Design the piece that joins a steriliser's pressed sealing plate to the steel disc that backs it, and that holds both to the door. Distances count from the disc's front face, towards the chamber, on the common axis.

- Disc: 12 mm thick, 180 mm across, with a 16 mm bore. It must stay tight on this piece.
- Sealing plate: 304 stainless, 2 mm thick. The back of its centre lies at 22.1 mm and is flat over 35 mm. The plate must not be pierced or marked on its steam side.
- Steam at 2.8 bar presses the plate towards the disc. The plate otherwise rests only on the disc's edge.
- A washer bears on the disc's front face round the axis; nothing may stand out there.
- A shoulder screw, M8 with 13 mm of thread, enters from the front. It carries a spring load of about 60 N, and plate and disc hang on it, under 4 kg.
- 2,000 a year.

Between the disc and the plate's centre there is a gap of 10.1 mm. Left empty, it would let steam push the middle of a 2 mm plate in. So the boss has a head that fills the gap and a spigot that goes through the disc.

The head is 34 mm across, nearly all of the plate's flat. Even if it took all the steam load inside the disc's edge, π/4 × 180² × 0.28 = 7,100 N, its shoulder would press the disc with only 7,100 / 707 = 10 MPa.

The spigot is 16.03 mm, a press fit in the disc, with a 0.5 mm lead-in. It ends flush with the disc, so the washer lies flat.

The M8 thread is 15 mm deep, for 13 mm of screw. Its drilling stops 2 mm short of the plate, which stays whole. I turn the boss from 304, the plate's own alloy, so that the two weld well. Outside, drilling and thread come from one chucking and share an axis.

CAD program (build123d, mm):

```python
"""Centre boss. Its z is 0 at the disc's front face, and the chamber lies towards -z."""

import math
from build123d import *

DISC_D, DISC_T, DISC_BORE, HUB_D = 180, 12, 16, 34  # backs the sealing plate
DISH_T = 2
DISH_TOP = 7
DISH_HUB = 18
DISH_CONE = 118
DISH_LIP = -7
LOW = (Align.CENTER, Align.CENTER, Align.MIN)
CUT = Mode.SUBTRACT
Z = Vector(0, 0, 1)


def on(at, z, x=None):
    """The place at a point, with its z axis along z."""
    return Plane(at, x_dir=x, z_dir=z).location


def outline(*corners):
    """A face through corners (x, y) and rounded corners (x, y, radius)."""
    with BuildSketch(mode=Mode.PRIVATE) as shape:
        with BuildLine():
            Polyline(*[c[:2] for c in corners], close=True)
        make_face()
        for x, y, radius in (c for c in corners if len(c) > 2):
            fillet(shape.vertices().sort_by_distance((x, y))[0], radius)
    return shape.sketch


def turned(*corners, mode=Mode.ADD):
    """Revolves corners (radius, z) about z."""
    revolve(Plane.XZ * outline(*corners), Axis.Z, mode=mode)


def rods(d, length, way, places, mode=Mode.ADD):
    with Locations(*[on(p, way) for p in places]):
        Cylinder(d / 2, length, align=LOW, mode=mode)


def holes(d, depth, way, places):
    rods(d, depth, way, places, CUT)


def drilled(d, depth, way, places, thread=None):
    """Blind holes that end in the drill's point; thread: its diameter and depth."""
    holes(d, depth, way, places)
    with Locations(*[on(Vector(p) + way * depth, way) for p in places]):
        Cone(d / 2, 0, 0.3 * d, align=LOW, mode=CUT)
    if thread:
        holes(*thread, way, places)


DISH_SLOPE = (DISH_TOP - DISH_LIP) / (DISH_CONE - DISH_HUB)
DISC_Y = DISH_TOP - (DISC_D / 2 - DISH_HUB) * DISH_SLOPE - DISH_T * math.hypot(1, DISH_SLOPE)  # the disc's edge bears on the plate's back
THRUST_Y = DISC_Y - DISC_T
HUB_L = DISH_TOP - DISH_T - THRUST_Y

r = DISC_BORE / 2 + 0.015
with BuildPart() as boss:
    turned((0, -HUB_L), (HUB_D / 2, -HUB_L), (HUB_D / 2, -DISC_T), (r, -DISC_T), (r, -0.5), (r - 0.5, 0), (0, 0))
    drilled(6.8, 18, -Z, [(0, 0, 0)], (8, 15))

result = boss.part
```
